A robot's upper arm straddles its pedestal. On one side the arm hangs on a driven hub; on the other it needs this stub axle.

Measure from the arm plate's outer face, inward positive. The plate is 7.9 mm thick, with a 61 mm bore and four M5 threads on a 72 mm circle. Next comes a pedestal upright from 12 to 28 mm, with a 62 mm hole. Behind it sits a 50 × 65 × 7 mm ball bearing from 28.1 to 35.1 mm, and the stub carries its inner ring. On the joint's axis the reducer's hub, 31.4 mm across, turns inside that bearing: it reaches out to 31.8 mm, and its 19 mm end washer to 28.8 mm. The driven hub already fixes the joint's axis, so the bearing must decide where the stub sits, not the plate.

Slewing at peak torque, 120 N m over bearings 61 mm apart, puts about 2.0 kN across the stub. It swings slowly, outdoors in rain. Outside the plate there is free room. Twenty a year.

If the plate's bore located this stub as well, it would fight the bearing. So only the 49.98 mm nose fits closely, in the bearing's inner ring. The neck behind it is 53 mm and stands 4 mm clear in the plate's bore. The four M5 screws have 5.5 mm holes, so the stub settles in the bearing before they are tightened.

The load acts 31.6 mm from the plate: 2.0 kN × 31.6 mm = 63 N m. On the neck, 53 mm outside and 42 mm inside, that is 7.1 MPa. Turned 6061-T6 is ample, and the 42 mm bore takes out about 300 g. The nose could not be solid anyway: the reducer's hub turns inside it, 5.3 mm clear all round.

The bore stops 4 mm short of the outer end, which keeps rain out without a lid. The 84 mm body outside the plate is 50 mm long, with the screw heads sunk 8.5 mm.

The model, in build123d:

```python
"""Shoulder bearing cup: the stub axle. The arm plate's outer face is at z = -62, and +z points inward."""

import math
from typing import NamedTuple
from build123d import *

UPRIGHT_Z = (34, 50)
BARREL_PLAY = 0.1
ARM_Z = 62
TRUNNION_D = 53
FAR_Z = -112
FAR_D = 84
BEARINGS = {"687": (7, 14, 5), "4205": (25, 52, 18), "6004": (20, 42, 12), "6005": (25, 47, 12), "6006": (30, 55, 13), "6802": (15, 24, 5), "6804": (20, 32, 7), "6806": (30, 42, 7),
            "6807": (35, 47, 7), "6810": (50, 65, 7), "6901": (12, 24, 6), "6903": (17, 30, 7), "6906": (30, 47, 9), "16006": (30, 55, 9),
            "7201": (12, 32, 10), "7904": (20, 37, 9), "7000": (10, 26, 8), "7902": (15, 28, 7), "707": (7, 19, 6), "7801": (12, 21, 5)}
CLEAR = {3: 3.4, 4: 4.5, 5: 5.5, 6: 6.6, 8: 9}
CAP_HEAD = {3: 5.5, 4: 7, 5: 8.5, 6: 10}
SLIP = 0.02
LEAD_IN = 0.5
CUT = Mode.SUBTRACT
DOWN = (Align.CENTER, Align.CENTER, Align.MAX)


def polar(r, angle):
    return r * math.cos(math.radians(angle)), r * math.sin(math.radians(angle))


def ring_of(d, count, start=0, at=(0, 0)):
    return [(at[0] + p, at[1] + q) for p, q in (polar(d / 2, start + 360 * k / count) for k in range(count))]


def point(along, level, at):
    """A point from its level along an axis and its two other coordinates, in their order."""
    return {"x": (level, *at), "y": (at[0], level, at[1]), "z": (*at, level)}[along]


def facing(out, level, at=(0, 0)):
    """A frame on a face; its z points the way out: "+x", "-z" and so on."""
    return Plane(point(out[1], level, at), x_dir=point(out[1], 0, (1, 0)), z_dir=point(out[1], int(out[0] + "1"), (0, 0))).location


def outline(points, r=0):
    """A closed polygon as a face; a third number rounds that corner."""
    ends = []
    for a, b, c in zip(points[-1:] + points[:-1], points, points[1:] + points[:1]):
        radius, corner = b[2] if len(b) > 2 else r, Vector(*b[:2])
        back, on = (Vector(*a[:2]) - corner).normalized(), (Vector(*c[:2]) - corner).normalized()
        half = math.radians(back.get_angle(on)) / 2
        run = radius / math.tan(half)
        ends.append((corner + back * run, corner + (back + on).normalized() * (radius / math.sin(half) - radius), corner + on * run))
    edges = []
    for (start, middle, end), following in zip(ends, ends[1:] + ends[:1]):
        if (end - start).length > 1e-6:
            edges.append(Edge.make_three_point_arc(start, middle, end))
        if (following[0] - end).length > 1e-6:
            edges.append(Edge.make_line(end, following[0]))
    face = Face(Wire(edges))
    return face if face.normal_at().Z > 0 else -face


def seat(d, mouth, floor, *at, along="z"):
    """A fitting bore with its lead-in."""
    with Locations(*[facing(("+" if mouth > floor else "-") + along, mouth, p) for p in at or [(0, 0)]]):
        Cylinder(d / 2, abs(mouth - floor), align=DOWN, mode=CUT)
        Cone(d / 2 - LEAD_IN, d / 2 + LEAD_IN, 2 * LEAD_IN, align=DOWN, mode=CUT)


def turned(outside, inside=(), edge=LEAD_IN):
    """A revolve about z. outside, inside: steps (diameter, z from, z to) with z rising; outer corners get a chamfer."""
    rim = [(d / 2, z) for d, *span in outside for z in span]
    rim += [(d / 2, z) for d, *span in inside for z in span][::-1] if inside else [(0, rim[-1][1]), (0, rim[0][1])]
    points = []
    for a, b, c in zip(rim[-1:] + rim[:-1], rim, rim[1:] + rim[:1]):
        back, on = Vector(*a) - Vector(*b), Vector(*c) - Vector(*b)
        if edge and b[0] and on.cross(back).Z > 0 and min(back.length, on.length) > 2.5 * edge:
            points += [tuple(Vector(*b) + way.normalized() * edge)[:2] for way in (back, on)]
        else:
            points.append(b)
    with BuildSketch(Plane.XZ) as section:
        add(outline(points))
    revolve(section.sketch, Axis.Z)


ANAEROBIC = "thread lock"


class Screws(NamedTuple):
    """A pattern of like screws. places: on the face under the heads; grip: from there to the tapped face; sink: counterbore."""
    head: str
    d: int
    length: int
    places: tuple
    grip: float
    sink: float = 0
    grade: str = ""
    lock: str = ANAEROBIC

    def at(self, *frames):
        return self._replace(places=tuple(f * p for f in frames for p in self.places))

    def __add__(self, other):
        return self._replace(places=self.places + other.places)

    @property
    def reach(self):
        return self.length + self.sink - self.grip


def screws(head, d, length, out, face, points, grip, sink=0, grade="", lock=ANAEROBIC):
    return Screws(head, d, length, tuple(facing(out, face, p) for p in points), grip, sink, grade, lock)


def clearance(*patterns):
    for s in patterns:
        with Locations(*s.places):
            Cylinder(CLEAR[s.d] / 2, s.grip, align=DOWN, mode=CUT)
            if s.head == "Countersunk":
                Cone(s.d / 2, 1.12 * s.d, 0.62 * s.d, align=DOWN, mode=CUT)
            elif s.sink:
                Cylinder(CAP_HEAD[s.d] / 2 + 0.25, s.sink, align=DOWN, mode=CUT)


BARREL_END = BARREL_PLAY - UPRIGHT_Z[0]
FAR_SCREWS = screws("Cap", 5, 50, "-z", FAR_Z, ring_of(72, 4, 45), -FAR_Z - ARM_Z, 8.5)
TRUNNION_J, BARREL_SEAT, BARREL_BEARING = BEARINGS["6810"]

floor, shoulder, tip = FAR_Z + 4, BARREL_END - 0.1, BARREL_END + BARREL_BEARING
with BuildPart() as cup:
    turned([(FAR_D, FAR_Z, -ARM_Z), (TRUNNION_D, -ARM_Z, shoulder), (TRUNNION_J - SLIP, shoulder, tip)])
    seat(42, tip, floor)
    clearance(FAR_SCREWS)

result = cup.part
```
